- Liquid epoxy is poured into a cup in the neck of a gas meter, round the sensor leads. This part is the cup's floor: it keeps the resin from running down the neck until it has set.
- Cup: 14 mm bore, open at the top, 27 mm deep. Its flat floor is the datum and has a 10 mm hole in the middle.
- Leads: six thin PTFE-covered wires, twisted into a bundle 2.6 mm thick, come up through the hole. Their upper ends are still free when this part is fitted.
- A groove in the cup's wall starts 4 mm above the floor. The resin must fill it, so stay below.
- Load: 25 mm of liquid resin, about 0.3 kPa.
- It is pushed in by hand, stays in for good, and sees -10 to 45 °C room air.
- 3,000 a year.

The floor of the cup has to close against a bore and a bundle of wires at once, so it is a soft disc of NBR.

- **Outside:** 14.3 mm in a 14 mm bore. The 0.15 mm of squeeze all round holds the disc down and closes the edge to the resin.
- **Hole:** 2.6 mm, the size of the bundle. The disc is threaded over the free ends of the leads and centres them, so resin can surround them. It doesn't seal them: the hole has no squeeze on the bundle, and six round wires of 0.87 mm leave 1.8 of its 5.3 mm² open, where resin would run down the neck. So before the pour, non-sag epoxy paste is worked in between and round the wires at the hole, and left to set. The free ends are fanned out to let a blunt dispensing needle in between them. The dab is no more than 1.5 mm high, which keeps it 0.5 mm below the groove.
- **Thickness:** 2 mm. The disc rests on the floor's rim, 2 mm wide, and bridges the 10 mm hole. The resin weighs on that hole with only 0.3 kPa x 79 mm² = 0.02 N. There are 2 mm left below the groove.
- **Process:** laser-cut from sheet. A punch for a hole hardly wider than the rubber is thick would drag the rubber and leave a tapered hole.

The model, in build123d:

```python
"""Neck bung."""

from build123d import *

CUT = Mode.SUBTRACT
CUP_D = 14
BUNG_T = 2
LEADS_D = 2.6


def turned(*steps, mode=Mode.ADD):
    """Revolves (diameter, z) steps about z, at each current location."""
    with BuildPart() as body:
        with BuildSketch(Plane.XZ):
            Polygon((0, steps[0][1]), *[(d / 2, z) for d, z in steps], (0, steps[-1][1]), align=None)
        revolve()
    add(body.part, mode=mode)


def rod(d, z0, z1, mode=Mode.ADD):
    turned((d, z0), (d, z1), mode=mode)


d = CUP_D + 0.3
bore = LEADS_D  # centres the leads; epoxy paste stops the gaps round them before the pour
z0 = 0
z1 = BUNG_T

with BuildPart() as body:
    rod(d, z0, z1)
    rod(bore, z0, z1, CUT)

result = body.part
```
